A short hollow shaft ties a robot's forearm to its bearing and drive gear; 300 are made a year. All distances run back from the shaft's front end. The forearm receives that end in a Ø110 recess, 3 mm deep, with six M6 threads on Ø80. A lip seal runs on Ø110 between 8 and 20 mm. The inner ring of a crossed roller bearing, bore 100 mm, lies from 22 to 42 mm, and the gear's Ø100 pilot enters it from behind as far as 36 mm, held by six M6 screws on the same Ø80. A Ø55 cable sleeve with a 50 mm bore is pressed in from behind, up to 22 mm. The joint passes 76 N·m of torque and up to 612 N·m of tilt.

The shaft must join four neighbours on one axis and leave the middle free for cables. I turn it from C45 hollow bar, which wastes little and gives the seal a steel track.

The front is Ø109.9 and serves both as the forearm's pilot and as the seal's track. It steps down to Ø100 at 22 mm, and that shoulder stops the bearing's inner ring. The shaft ends at 35.5 mm, half a millimetre short of the gear. The gear therefore pulls the ring against the shoulder and not itself against the shaft.

Twelve holes share the Ø80 circle. Six are clear, for long screws into the forearm, and six are tapped M6, 15 mm deep, for the gear. Tilt loads the worst forearm screw with 4 × 612 / (6 × 0.08) = 5.1 kN, below a preload of about 10 kN. Friction at that preload carries some 360 N·m. The bore is 50 mm, widened to Ø55 behind for the sleeve, so the passage stays flush.

The part in build123d (millimetres):

```python
"""Roll shaft, turned about z. Its front end lies at z = -175, and z grows toward the back."""

import math
from collections import namedtuple
from functools import cache
from build123d import *

PLAY, MILLED_PLAY = 0.03, 0.1  # come off a pilot that slides into a bored seat, or into a large milled one
PITCH = {3: 0.5, 4: 0.7, 5: 0.8, 6: 1, 8: 1.25, 10: 1.5, 12: 1.5, 16: 2, 25: 1.5, 32: 1.5}  # M12, M25 and M32 are the fine threads of grease plugs and glands
CLEAR = {3: 3.4, 4: 4.5, 5: 5.5, 6: 6.6, 8: 9, 10: 11, 16: 17.5}


def polar(r, angle, at=(0, 0)):
    return at[0] + r * math.cos(math.radians(angle)), at[1] + r * math.sin(math.radians(angle))


def pilot_r(d):
    return (d - (PLAY if d <= 90 else MILLED_PLAY)) / 2


def circle_of(count, pcd, first=0, at=(0, 0)):
    return [polar(pcd / 2, first + k * 360 / count, at) for k in range(count)]


def corners(width, height, at=(0, 0)):
    return [(at[0] + i * width / 2, at[1] + j * height / 2) for i, j in ((1, 1), (-1, 1), (-1, -1), (1, -1))]


TUBE_D = 55
CAP_X = -170
ROLL_BEARING, ROLL_BEARING_X = (100, 150, 20), -153
ROLL_HUB, ROLL_HOLES = 110, circle_of(12, 80, 15)  # every other screw holds the gear, the rest the forearm
SLEEVE_BORE = 50
Seat = namedtuple("Seat", "axis at d start end fit lead", defaults=(False, 0))  # round face, recess or bore; fit: H7
LeadIn = namedtuple("LeadIn", "axis at d start end")  # the chamfer of a bore that was cut from its other end
Flat = namedtuple("Flat", "axis at size r start end turn", defaults=(0,))  # rectangular face or recess
Skim = namedtuple("Skim", "axis at size start end")  # an open face
Spigot = namedtuple("Spigot", "axis at d reach start end")  # a round boss, and the face round it out to the diameter `reach`
BackLeadIn = namedtuple("BackLeadIn", "axis at d start end")  # the chamfer at an inner face that is reached through the bore
Drilled = namedtuple("Drilled", "axis points d start end kind", defaults=("through",))  # or "flat", "reamed", "bored"
Tapped = namedtuple("Tapped", "axis points m start end through", defaults=(False,))
Radial = namedtuple("Radial", "at along m depth bore", defaults=(0,))  # a tapped hole in any direction; bore: how far it is drilled on
UP = (Align.CENTER, Align.CENTER, Align.MIN)
WAY = {"x": Vector(1, 0, 0), "y": Vector(0, 1, 0), "z": Vector(0, 0, 1)}


def spot(axis, at, level):
    return {"x": (level, *at), "y": (at[0], level, at[1]), "z": (*at, level)}[axis]


def across(axis, level):
    """The sketch plane at that level, whose two coordinates are the piece's other two."""
    return {"x": Plane.YZ.offset(level), "y": Plane.XZ.offset(-level), "z": Plane.XY.offset(level)}[axis]


def facing(axis, at, level, sign=1, turn=0):
    """A place whose z points along the axis (sign 1) or against it."""
    return Location(Plane(spot(axis, at, level), across(axis, 0).x_dir, WAY[axis] * sign)) * Location((0, 0, 0), (0, 0, turn))


def outline(points):
    """A polygon from (u, v) or (u, v, corner radius)."""
    with BuildSketch() as face:
        with BuildLine():
            Polyline([p[:2] for p in points], close=True)
        make_face()
        for u, v, r in (p for p in points if len(p) > 2 and p[2]):
            fillet(face.vertices().sort_by_distance((u, v, 0))[0], r)
    return face.sketch


def slab(axis, start, end, face, edge=0):
    """A sketch drawn out from start to end; edge rounds the rim at the end."""
    with BuildPart() as part:
        with BuildSketch(across(axis, start)):
            add(face)
        extrude(amount=abs(end - start), dir=WAY[axis] * (end - start))
        if edge:
            fillet(part.faces().sort_by(Axis((0, 0, 0), WAY[axis] * (end - start)))[-1].edges(), edge)
    return part.part


def oblong(at, size, r, turn=0):
    with BuildSketch() as face:
        with Locations(at):
            RectangleRounded(*size, r, rotation=turn)
    return face.sketch


def turned(profile):
    """A body of revolution about z from (r, z) points."""
    with BuildPart() as part:
        with BuildSketch(Plane.XZ):
            add(outline(profile))
        revolve(axis=Axis.Z)
    return part.part


def broken(profile, edge=0.5):
    """The profile, listed anticlockwise, with a chamfer on each square outside corner; a third number gives that corner's own."""
    points = []
    for a, b, c in zip(profile[-1:] + profile, profile, profile[1:] + profile[:1]):
        back, on = Vector(a[:2]) - Vector(b[:2]), Vector(c[:2]) - Vector(b[:2])
        size = b[2] if len(b) > 2 else edge
        if b[0] and size and abs(back.dot(on)) < 1e-6 and on.cross(back).Z > 0:
            points += [tuple(Vector(b[:2]) + leg.normalized() * size)[:2] for leg in (back, on)]
        else:
            points.append(b[:2])
    return points


def core_depth(m, depth):
    """How far the tap drill's full diameter goes under a thread of that depth."""
    return depth + 2.5 * PITCH[m]


def tap_drill(m):
    return round(m - PITCH[m] + 0.01, 1)


@cache
def tapped_hole(m, depth, through, bore=0):
    r, core = m / 2, tap_drill(m) / 2
    if through:
        return turned([(0, -0.5), (r, -0.5), (r, depth), (0, depth)])
    low, point = bore or core_depth(m, depth), 118 if bore else 140  # a long passage takes a twist drill
    return turned([(0, -0.5), (r, -0.5), (r, depth), (core, depth), (core, low), (0, low + core / math.tan(math.radians(point / 2)))])


def machined(features):
    """Cuts the listed faces, seats and holes into the piece that is being built."""
    for f in features:
        if isinstance(f, Radial):
            with Locations(Plane(f.at, z_dir=f.along)):
                add(tapped_hole(f.m, f.depth, False, f.bore), mode=Mode.SUBTRACT)
            continue
        sign, depth = math.copysign(1, f.end - f.start), abs(f.end - f.start)
        if isinstance(f, (Flat, Skim)):
            face = oblong(f.at, f.size, f.r, f.turn) if isinstance(f, Flat) else outline(corners(*f.size, f.at))
            add(slab(f.axis, f.start, f.end, face), mode=Mode.SUBTRACT)
            continue
        with Locations(*[facing(f.axis, at, f.start, sign) for at in (f.points if hasattr(f, "points") else [f.at])]):
            if isinstance(f, Tapped):
                add(tapped_hole(f.m, depth, f.through), mode=Mode.SUBTRACT)
            elif isinstance(f, (LeadIn, BackLeadIn)):
                Cone(f.d / 2 + depth, f.d / 2, depth, align=UP, mode=Mode.SUBTRACT)
            elif isinstance(f, Spigot):
                add(turned([(f.d / 2, 0), (f.reach / 2, 0), (f.reach / 2, depth), (f.d / 2, depth)]), mode=Mode.SUBTRACT)
            else:
                Cylinder(f.d / 2, depth, align=UP, mode=Mode.SUBTRACT)
            if isinstance(f, Seat) and f.lead:
                Cone(f.d / 2 + f.lead, f.d / 2, f.lead, align=UP, mode=Mode.SUBTRACT)


ROLL_NOSE, ROLL_BACK = CAP_X - 5, ROLL_BEARING_X + ROLL_BEARING[2]
ROLL_GEAR_NOSE = ROLL_BACK - 6
ROLL_TAIL = ROLL_GEAR_NOSE - 0.5
ROLL_SHAFT = broken([(SLEEVE_BORE / 2, ROLL_NOSE, 1), (pilot_r(ROLL_HUB), ROLL_NOSE), (pilot_r(ROLL_HUB), ROLL_BEARING_X), (ROLL_BEARING[0] / 2, ROLL_BEARING_X), (ROLL_BEARING[0] / 2, ROLL_TAIL),
                     (TUBE_D / 2, ROLL_TAIL), (TUBE_D / 2, ROLL_BEARING_X), (SLEEVE_BORE / 2, ROLL_BEARING_X)])
ROLL_SHAFT_CUTS = [Drilled("z", ROLL_HOLES[::2], CLEAR[6], ROLL_TAIL, ROLL_NOSE), Tapped("z", ROLL_HOLES[1::2], 6, ROLL_TAIL, ROLL_TAIL - 15)]

with BuildPart() as shaft:
    add(turned(ROLL_SHAFT))
    machined(ROLL_SHAFT_CUTS)

result = shaft.part
```
